A hand lever locks a drone's folding arm open. Datum: the tube's axis at the joint face; x outwards along the tube, y towards the hinge pin.

- It turns on two 6 mm dowels at (-38, -44.5), between lugs 38.2 mm apart.
- It carries a hardened roller, 12 mm across and 20.5 mm long, on a 6 x 35 mm axle at (-18, -42.4). Roller load: 1 kN, along x, against a nose on the frame's half of the joint. The nose is 20 mm wide, stands within the lever from x -12 to 2, screw heads included, and reaches out to y -46.5.
- Shut, it rests on the arm's flat, 30 mm from the tube's axis. It opens 28 degrees, stopped by ledges at y -36 beside the pivot.
- A 4 mm safety pin enters at (-4, -43).
- A plastic catch is held from the tube side by M3 screws at x 99.5 and 108.5.
- A gloved hand pulls with up to 60 N.
- Need: 1,200 a year, outdoors.

The roller sits about 20 mm from the pivot, so a handle ending 154 mm from it gives the hand a ratio of nearly 8. I mill the lever from 6061-T6 flat bar. Bending it from sheet would not hold three pin holes in line.

Around the roller it is a fork, 37.6 mm wide with a 21 mm slot, which leaves two legs of 8.3 mm for the axle. The axle's holes are 5.97 mm for a press fit, the pivot's 6.05 mm so that it turns. All are reamed before the slot is cut, while the bar is still solid. The safety hole is 4.5 mm, to let the pin drop in without hunting.

The handle narrows to 18 x 6 mm. Where it reaches that section, 60 N makes about 40 MPa. The heel is cut flat at 28 degrees and lands on the ledges when the lever is open.

CAD program (CadQuery, mm):

```python
"""Lock lever."""

import math
import cadquery as cq

SIDES = (1, -1)
HALF = 30
LEVER_PIVOT = (-38, -44.5)
ROLLER_AT = (-18, -42.4)
DOWEL_D = 6
SAFETY_AT, SAFETY = (-4, -43), (8, 4, 10.5, 5)  # the sprung pin that bolts the shut lever: thread, pin, thread's length and stroke
DOWEL_SEAT, SAFETY_HOLE = DOWEL_D - 0.03, SAFETY[1] + 0.5
NOSE_HALF, LUG, LEVER_HALF, LEVER_OPEN, LEVER_END, LEVER_THICK = 10, 8.5, 18.8, 28, 116, 6
CATCH_X = 104
CATCH_SCREWS = (-4.5, 4.5)


def outline(points):
    """A polygon; a third number rounds that corner."""
    corners = [tuple(p[:2]) for p in points]
    sketch = cq.Sketch().polygon(corners + corners[:1])
    for p in points:
        if len(p) > 2 and p[2]:
            corner = cq.selectors.NearestToPointSelector((p[0], p[1], 0))
            sketch = sketch.reset().vertices(corner).fillet(p[2])
    return sketch.reset()


(px, py), back = LEVER_PIVOT, -HALF - LEVER_THICK
c, s = math.cos(math.radians(LEVER_OPEN)), math.sin(math.radians(LEVER_OPEN))
heel = [(px + x * c - LUG * s, py + x * s + LUG * c) for x in (-0.7, -13)]
profile = outline([
    heel[0], (*heel[1], 1.5), (px - 6, py - 7.5, 7), (-2, py - 6.5, 20), (36, back, 40),
    (LEVER_END, back, 2), (LEVER_END, -HALF, 2), (8, -HALF, 3), (0, py + 7.5, 6),
])
piece = cq.Workplane("XY").placeSketch(profile).extrude(LEVER_HALF, both=True)

piece = piece.cut(
    cq.Workplane("XY").box(65, 40, 2 * NOSE_HALF + 1).translate((-27.5, -40, 0))
)
for side in SIDES:
    piece = piece.cut(
        cq.Workplane("XY")
        .box(LEVER_END - 26, 60, HALF - 9)
        .translate(((LEVER_END + 26) / 2, -30, side * (HALF + 9) / 2))
    )

top = cq.Workplane("XY", origin=(0, 0, HALF))
for d, place in ((DOWEL_D + 0.05, LEVER_PIVOT), (DOWEL_SEAT, ROLLER_AT), (SAFETY_HOLE, SAFETY_AT)):
    piece = piece.copyWorkplane(top).pushPoints([place]).hole(d)

piece = (
    piece.copyWorkplane(cq.Workplane("XZ", origin=(0, back, 0)))
    .pushPoints([(CATCH_X + x, 0) for x in CATCH_SCREWS])
    .hole(3)
)

result = piece
```
